In a robot joint's safety brake, this disc slips between two dry friction rings, 60 x 74 mm, and brings the motor shaft to rest; 3,000 are needed a year. With z = 0 on the lower ring's face, the upper ring lies at z 1.4 and is pressed down with 80 N at a friction of 0.35 to 0.45; a PTFE bush of 56 mm bore stands at z -3.0 to -0.2, the 35 mm shaft passes through the middle, and its 43 mm collar turns at z -7.1. The disc carries four upright guide pins, 4.03 mm across, on a 45 mm circle at 45, 135, 225 and 315°, along which a ring with the catch pin slides from z 3.5 upward, and the catch brings up to 190 N sideways.

The friction rings set the torque: 2 × 0.35 × 80 × 0.0335 = 1.9 N m at least. The disc must stay flat, wear slowly and hold its pins upright, so it is turned from hollow bar in C45.

Its rim is 74 mm across and 1.4 mm thick, filling the gap between the friction rings. The pins need more length than that, so the middle is a hub 5.5 mm high, from z -3.5 to 2. The four holes are reamed to 4 mm right through it, and the pins are pressed in with 0.03 mm of interference.

Below the rim the hub is 55.76 mm across and runs in the bush with 0.12 mm of radial play. The bush then takes the catch's side load, and the friction faces keep the disc from tilting.

The 36.6 mm bore clears the shaft by 0.8 mm all round. It leaves 2.2 mm of steel inside the pin holes, and 3.4 mm remains outside them.

CAD program (FreeCAD, mm):

```python
"""Large brake disc. Its lower friction face, at z = 0 in the brief, lies at z = -3.9 here."""

import math
import FreeCAD as App
import Part
from FreeCAD import Vector

resilient_fitted = 0.9
gap_r = 28
disc_r, guide_r, ring_r = 37, 22.5, 18.3
LINING = 0.8
PRESSURE_PLATE = 0.5
SHIM = 0.3
POCKET_Z, DISC_TOP, DISC_HUB = -4.7, -1.9, 5.5
GUIDES = (45, 135, 225, 315)
GUIDE_D = 4


def polar(r, angle):
    return r * math.cos(math.radians(angle)), r * math.sin(math.radians(angle))


def circle_of(r, angles, z):
    """Places on a bolt circle."""
    return [Vector(*polar(r, a), z) for a in angles]


def rim_top():
    """The disc's upper friction face; lining, pressure plate, spring and shim fill the pocket above it."""
    return -SHIM - resilient_fitted - PRESSURE_PLATE - LINING


under, foot, hub_r = POCKET_Z + LINING, DISC_TOP - DISC_HUB, gap_r - 0.12

hub = Part.makeCylinder(hub_r, DISC_HUB, Vector(0, 0, foot))
hub = hub.makeChamfer(0.3, [e for e in hub.Edges if e.BoundBox.ZMax < foot + 0.1])
rim = Part.makeCylinder(disc_r, rim_top() - under, Vector(0, 0, under))
disc = hub.fuse(rim).removeSplitter()

bore = Part.makeCylinder(ring_r, DISC_HUB + 2, Vector(0, 0, foot - 1))
guide_holes = [Part.makeCylinder(GUIDE_D / 2, DISC_HUB + 2, place)
               for place in circle_of(guide_r, GUIDES, foot - 1)]
disc = disc.cut([bore] + guide_holes)

result = disc
Part.show(result)
```
